Behind the control cabinet of a vacuum lifter, one valve feeds two rows of suction pads. This part splits the line and gives the vacuum switch its connection.

From the point where the lines meet, z up:
- from below (-z): double nipple G3/8 from the valve, which also carries this part;
- toward +x and toward +y: hose tails G3/8, hexagon 19 mm, one for each row;
- on top (+z): vacuum switch G1/4, hexagon 27 mm.

All fittings have 9 mm of thread and need 12 mm of full thread in the port. The bores of the G3/8 fittings are 10 to 11 mm, and the passages must not be narrower. It works at up to 0.8 bar below the air outside, in damp halls. 30 a year.

The threads decide the size. A G3/8 port is drilled 15.25 mm, so the crossing bore reaches 7.6 mm from the centre. Add 12 mm of thread and each face must lie at least 19.6 mm out. A 40 mm cube puts it at 20, so no thread runs into a crossing hole.

The same 40 mm face seats the switch's 27 mm hexagon, which is 31 mm over its corners. Beside each G3/8 thread there is still 11.7 mm of metal, far more than vacuum needs.

The four drillings simply meet in the middle. At 15.25 mm the main passages are wider than the fittings, so the block does not throttle the flow.

Aluminium 6061-T6 keeps the weight on the nipple low and cuts easily. A cube sawn from bar, milled in a vice and anodised, suits thirty a year, where a casting would need a pattern and the same four threads.

The part in FreeCAD (millimetres):

```python
"""Distributor. G3/8 from the valve and to both rows of pads, G1/4 for the vacuum switch. All four drillings meet at the origin."""

import FreeCAD as App
import Part
from FreeCAD import Vector

G14 = (13.16, 1.337, 11.8)
G38 = (16.66, 1.337, 15.25)
PORT_DEPTH = 12
DISTRIBUTOR = 40
DISTRIBUTOR_PORTS = (((0, 0, -1), G38), ((1, 0, 0), G38), ((0, 1, 0), G38), ((0, 0, 1), G14))


def rod(d, start, end):
    way = end - start
    return Part.makeCylinder(d / 2, way.Length, start, way)


half = DISTRIBUTOR / 2
cube = Part.makeBox(DISTRIBUTOR, DISTRIBUTOR, DISTRIBUTOR, Vector(-half, -half, -half))
for way, thread in DISTRIBUTOR_PORTS:
    cube = cube.cut(rod(thread[2], Vector(*way) * half, Vector(0, 0, 0)))
    cube = cube.cut(rod(thread[0], Vector(*way) * half, Vector(*way) * (half - PORT_DEPTH)))

result = cube.removeSplitter()
Part.show(result)
```
